A depth sensor inside a robot's front must watch the floor just ahead through a port in the shell. Design what holds it, for 150 robots a year.

- It hangs from the underside of a 3 mm sheet deck. Two M3 screws, 34 mm apart across the robot, already pass up through the deck into another sensor on top; they may be made longer.
- Measured from the middle of these screws at the deck's underside, the lower sensor's optical centre, at its face, lies 20 mm to the right as seen from the front, 22 mm forward and 49 mm down.
- It looks forward and 25 degrees down.
- The sensor's face is 44 x 22 mm, with two M3 threads 34 mm apart and its lenses between them.
- At deck level the shell's inner face is 35 mm ahead of the screws.
- The sensor weighs 25 g.

With a 25 g sensor, aim matters and strength does not. One strip of 3.04 mm aluminium 5052, laser-cut and bent twice, holds the angle without adjustment.

The upper leg lies flat under the deck and shares the upper sensor's two screws, so the deck needs no more holes. The strip then drops 34 mm straight down, 32 mm ahead of the screws and 3 mm short of the shell. There it bends back by 25 degrees. The sensor's optical centre sits 18 mm down this last leg, behind the sheet, which brings it to 49 mm below the deck and points it at the floor.

The sensor sits behind the sheet and looks through a 24 x 16 mm window between two 3.4 mm holes. The strip is 76 mm wide and extends farther to the right, because it must hold both the centred deck screws and a sensor set 20 mm aside.

CAD program (build123d, mm):

```python
"""Port bracket. z = 0 is the deck's underside; the middle of the deck's two screws lies at x = 0, y = -210, and the robot's front is toward -y."""

import math
from build123d import *

ALU = 3.04
WALL = 3
CLEAR = {2: 2.4, 2.5: 2.9, 3: 3.4, 4: 4.5, 5: 5.5, 6: 6.6, 8: 9}
SEAM_Z = 645
PORT_X = 20
TOP_DECK_Z = SEAM_Z - 1 - WALL - ALU
TOF_HOLES = 34
TOF_Y = -210
PORT_Y = -242
PORT_KNEE = 604
PORT_TILT = 25
PORT_LEG = (18, 34)


def sin(a):
    return math.sin(math.radians(a))


def tan(a):
    return math.tan(math.radians(a))


def grid(w, h, at=(0, 0)):
    """The corners of a w x h pattern; two points if one size is nought."""
    return [(at[0] + x, at[1] + y) for x in sorted({-w / 2, w / 2}) for y in sorted({-h / 2, h / 2})]


def rod(d, z0, z1, at=(0, 0)):
    return Solid.make_cylinder(d / 2, z1 - z0, Plane(origin=(*at, z0)))


def drill(plane, points, d, depth):
    """Holes into the open part, from the plane inward."""
    add([plane.location * rod(d, -depth, 0, p) for p in points], mode=Mode.SUBTRACT)


def outline(points):
    """A face from corners (x, y) or (x, y, radius)."""
    edges, ends = [], []
    for a, b, c in zip(points[-1:] + points[:-1], points, points[1:] + points[:1]):
        r, a, b, c = b[2] if len(b) > 2 else 0, Vector(*a[:2]), Vector(*b[:2]), Vector(*c[:2])
        u, v = (a - b).normalized(), (c - b).normalized()
        half = u.get_angle(v) / 2
        ends.append((b + u * r / tan(half), b + v * r / tan(half)))
        edges.append([Edge.make_three_point_arc(ends[-1][0], b + (u + v).normalized() * (r / sin(half) - r), ends[-1][1])] if r else [])
    for k, (here, there) in enumerate(zip(ends, ends[1:] + ends[:1])):
        if (here[1] - there[0]).length > 1e-6:
            edges[k].append(Edge.make_line(here[1], there[0]))
    face = Face(Wire([e for some in edges for e in some]))
    return face if face.normal_at().Z > 0 else -face


def strip(points, t, r):
    """The section of a bent sheet: points run along one face, and the metal lies to their left."""
    ways = [(Vector(*b) - Vector(*a)).normalized() for a, b in zip(points, points[1:])]
    near, far = [], []
    for p, u, v in zip(points, ways[:1] + ways, ways + ways[-1:]):
        turn, m = u.cross(v).Z, u + v
        q = Vector(*p) + Vector(-m.Y, m.X) * t / (1 + u.dot(v))
        radii = (0, 0) if abs(turn) < 1e-9 else (r + t, r) if turn > 0 else (r, r + t)
        near.append((*p, radii[0]))
        far.append((q.X, q.Y, radii[1]))
    return outline(near + far[::-1])


FRONT = Plane.XZ


def rounded(w, h, r, at=(0, 0)):
    return outline([(at[0] + x, at[1] + y, r) for x, y in ((-w / 2, -h / 2), (w / 2, -h / 2), (w / 2, h / 2), (-w / 2, h / 2))])


def cut_for_tof(face, at):
    extrude(face * rounded(24, 16, 3, at), -ALU, mode=Mode.SUBTRACT)
    drill(face, grid(TOF_HOLES, 0, at), CLEAR[3], ALU)


PORT_LEAN = Pos(PORT_X, PORT_Y, PORT_KNEE - TOP_DECK_Z) * Rot(PORT_TILT, 0, 0)  # the sensor looks down through the port, at the floor ahead

knee, end = (tuple((PORT_LEAN * Pos(0, 0, -along)).position)[1:] for along in (0, PORT_LEG[1]))
with BuildPart() as bracket:
    extrude(Plane.YZ.offset(-28) * strip([(TOF_Y + 10, 0), (PORT_Y, 0), knee, end], ALU, ALU), 76, (1, 0, 0))
    drill(Plane.XY, grid(TOF_HOLES, 0, (0, TOF_Y)), CLEAR[3], ALU)
    cut_for_tof(Plane(PORT_LEAN * FRONT.location), (0, -PORT_LEG[0]))

result = bracket.part
```
